This plate closes the motor end of a vacuum ball screw stage and holds the screw's fixed bearings. Positions are (y, z) from the screw's axis; depths run from the base's end face toward the motor.
- Base: M4 threads at (±25.5, -24), (±15.5, -33.75), (±25.5, -3); 3 mm dowels at (±23, -32.5). The chamber plate lies at z = -38 and must not be touched.
- Bearing pair: 26 outside, from depth 1 to 17; outer rings 21 inside. A retainer on four M3 at (±13, ±13) presses them toward the motor with about 5 kN.
- A locknut, 21 across, turns just behind the pair.
- Motor bracket: flat flange with a 34 bore, 10 deep, M4 at (±17, ±17), 3 mm dowel at (0, -24). It must line up closely.
- Cover: 38 wide, 2.5 thick, top at z = 30, lapping 7 over the plate; M3 at y = ±6, depth 3.
- Switch rail: one M3 in each side of the plate, at z = -12, depth 5.
- Thrust 1,500 N, peak 4,300 N, both ways. -10 to +180 °C. 200 a year.

Bearing bore and bracket pilot have to share one axis, so I put both on a single boss: a 10 mm plate with a boss 10 high and 34 across, 0.02 under its bore. It is milled from 6061, and the bearing bore is cut together with the face that meets the base.

The bore is 26.01. It ends in a lip 3 thick and 22 inside, which bears on the outer rings only and lets the locknut turn with 0.5 mm of air. Clamp and peak thrust together make 9.3 kN at most. On the lip's 151 mm² that is 62 MPa, which 6061-T6 stands easily.

The heads of the base screws lie 4.5 mm deep, so the bracket sits flat over them. The lower edge stops 0.3 mm above the chamber plate, and only the base touches it. The cover gets a recess of its own thickness, which leaves the top flush.

The part in CadQuery (millimetres):

```python
"""Drive plate."""

import cadquery as cq

WIDTH = 60
HALF = WIDTH / 2
AXIS_Z = 38  # screw and motor above the underside
EDGE = 0.5  # chamfer on outer edges and lead-ins
SEAM = 0.4  # chamfer where two plates meet
PILOT_FIT = 0.02  # the boss is so much under the bracket's bore
SLIP = 0.01  # the bearing bore is so much over the outer rings, which slide in
PITCH = {2.5: 0.45, 3: 0.5, 4: 0.7, 5: 0.8}  # ISO metric coarse
CLEAR = {2.5: 2.9, 3: 3.4, 4: 4.5, 5: 5.5}  # ISO 273 medium
RUN_OUT = 2  # pitches of drilled hole under a blind thread
PIN_D = 3
PIN_SEAT = 5.5
PIN_FIT = 0.02  # a dowel's hole is reamed so much under to grip, or over to slide
FLOOR = 8.5
END_SCREW_Y = 25.5  # six M4 through each plate into the base's ends, at 2.5 N m for 3.4 kN each
SIDE_SCREWS = [(s * END_SCREW_Y, 14) for s in (-1, 1)]
WALL_SCREWS = [(s * END_SCREW_Y, 35) for s in (-1, 1)]  # beside the screw's axis, where the thrust acts
FLOOR_SCREWS = [(s * 15.5, FLOOR / 2) for s in (-1, 1)]
BASE_PINS = [(s * 23, 5.5) for s in (-1, 1)]  # they place the plate on the base
PLATE_T, PLATE_R = 10, 5
PLATE_LIFT = 0.3  # the plates end short of the mounting face, so that only the base bears on the machine
NOTCH_W, NOTCH_DEPTH = 8, 4.5  # open pockets for the heads of the end screws
WALL_SINK_D = 7.4  # counterbores of the upper two
SWITCH_Z, SWITCH_THREAD = 26, 6  # M3 in each side, for a switch rail
COVER_W, COVER_T, COVER_R = 38, 2.5, 2
COVER_LAP, COVER_PLAY = 7, 0.2
COVER_SCREW_IN, COVER_SCREW_Y, COVER_THREAD = 3, 6, 6.3
BOSS_D, BOSS_H = 34, 10  # the bearing boss is the bracket's pilot, and as high as the bracket's bore is deep
LIP_D, LIP_T = 22, 3
RETAINER_PITCH, RETAINER_THREAD = 26, 6  # four M3
RETAINER_SCREWS = [(i * RETAINER_PITCH / 2, j * RETAINER_PITCH / 2) for i in (-1, 1) for j in (-1, 1)]
FIXED = (10, 15.1, 21, 26, 8)  # 7000 B, 40 degrees: C 4.65 kN, and 8 kN of thrust at rest
BRACKET_PITCH = 34
BRACKET_SCREWS = [(i * BRACKET_PITCH / 2, j * BRACKET_PITCH / 2) for i in (-1, 1) for j in (-1, 1)]
BRACKET_PIN = (0, -24)
UNDER = cq.Workplane(cq.Plane((0, 0, 0), (1, 0, 0), (0, 0, -1)))  # the face at z = 0, seen from below
FRONT = cq.Workplane("XY", origin=(0, 0, PLATE_T))


def about_axis(points):
    """Points given above the underside, as seen from the screw's axis."""
    return [(y, z - AXIS_Z) for y, z in points]


def flipped(points):
    """Points of the plan, as seen from below."""
    return [(x, -y) for x, y in points]


def tap_drill(size):
    return round(size - PITCH[size], 2)


def drill_depth(size, thread):
    return thread + RUN_OUT * PITCH[size]


def tapped(part, workplane, points, size, thread):
    """Blind threads, with the drilled run-out under them."""
    return (
        part.copyWorkplane(workplane)
        .pushPoints(points)
        .cboreHole(tap_drill(size), size, thread, drill_depth(size, thread))
    )


COVER_HOLES = [(s * COVER_SCREW_Y, COVER_SCREW_IN) for s in (-1, 1)]


def plate_blank():
    """The plate before boss and bearing bore; x runs across and y up from the screw's axis, z from the base's end face toward the motor."""
    bottom = PLATE_LIFT - AXIS_Z
    side_notches = [(x + (NOTCH_W if x > 0 else -NOTCH_W), y) for x, y in about_axis(SIDE_SCREWS)]
    floor_notches = [(x, y - NOTCH_W) for x, y in about_axis(FLOOR_SCREWS)]
    plate = (
        cq.Workplane("XY")
        .moveTo(0, (HALF + bottom) / 2)
        .rect(WIDTH, HALF - bottom)
        .extrude(PLATE_T)
        .edges("|Z and >Y")
        .fillet(PLATE_R)
        .edges("|Z and <Y")
        .fillet(EDGE)
        .faces("|Z")
        .edges()
        .chamfer(SEAM)
    )
    plate = (
        plate.copyWorkplane(FRONT)
        .pushPoints(about_axis(SIDE_SCREWS + FLOOR_SCREWS))
        .hole(CLEAR[4], PLATE_T)
        .copyWorkplane(FRONT)
        .pushPoints(side_notches)
        .slot2D(3 * NOTCH_W, NOTCH_W)
        .cutBlind(-NOTCH_DEPTH)
        .copyWorkplane(FRONT)
        .pushPoints(floor_notches)
        .slot2D(3 * NOTCH_W, NOTCH_W, 90)
        .cutBlind(-NOTCH_DEPTH)
        .copyWorkplane(FRONT)
        .pushPoints(about_axis(WALL_SCREWS))
        .cboreHole(CLEAR[4], WALL_SINK_D, NOTCH_DEPTH, PLATE_T)
    )

    top = cq.Workplane(cq.Plane((0, HALF, 0), (-1, 0, 0), (0, 1, 0)))
    recess = (
        top.moveTo(0, COVER_PLAY / 2)
        .rect(COVER_W + 2 * COVER_PLAY, 2 * COVER_LAP + COVER_PLAY)
        .extrude(-COVER_T)
        .edges("|Y and >Z")
        .fillet(COVER_R)
    )
    plate = plate.cut(recess)
    plate = tapped(plate, top.workplane(offset=-COVER_T), COVER_HOLES, 3, COVER_THREAD)
    for s in (-1, 1):
        side = cq.Workplane(cq.Plane((s * HALF, SWITCH_Z - AXIS_Z, PLATE_T / 2), (0, 1, 0), (s, 0, 0)))
        plate = tapped(plate, side, [(0, 0)], 3, SWITCH_THREAD)
    return plate


FIXED_SEAT, PILOT_BOSS = FIXED[3] + SLIP, BOSS_D - PILOT_FIT

top = PLATE_T + BOSS_H
bore = (
    cq.Workplane("XZ")
    .polyline(
        [
            (0, 0),
            (FIXED_SEAT / 2 + EDGE, 0),
            (FIXED_SEAT / 2, EDGE),
            (FIXED_SEAT / 2, top - LIP_T),
            (LIP_D / 2, top - LIP_T),
            (LIP_D / 2, top),
            (0, top),
        ]
    )
    .close()
    .revolve(360, (0, 0, 0), (0, 1, 0))
)
plate = (
    plate_blank()
    .copyWorkplane(FRONT)
    .circle(PILOT_BOSS / 2)
    .extrude(BOSS_H)
    .faces(">Z")
    .edges()
    .chamfer(EDGE)
    .cut(bore)
)
plate = tapped(plate, UNDER, RETAINER_SCREWS, 3, RETAINER_THREAD)
plate = (
    plate.copyWorkplane(UNDER)
    .pushPoints(flipped(about_axis(BASE_PINS)))
    .hole(PIN_D + PIN_FIT, PIN_SEAT)
    .copyWorkplane(FRONT)
    .pushPoints(BRACKET_SCREWS)
    .hole(4, PLATE_T)
    .copyWorkplane(FRONT)
    .pushPoints([BRACKET_PIN])
    .hole(PIN_D - PIN_FIT, PIN_SEAT)
)

result = plate
```
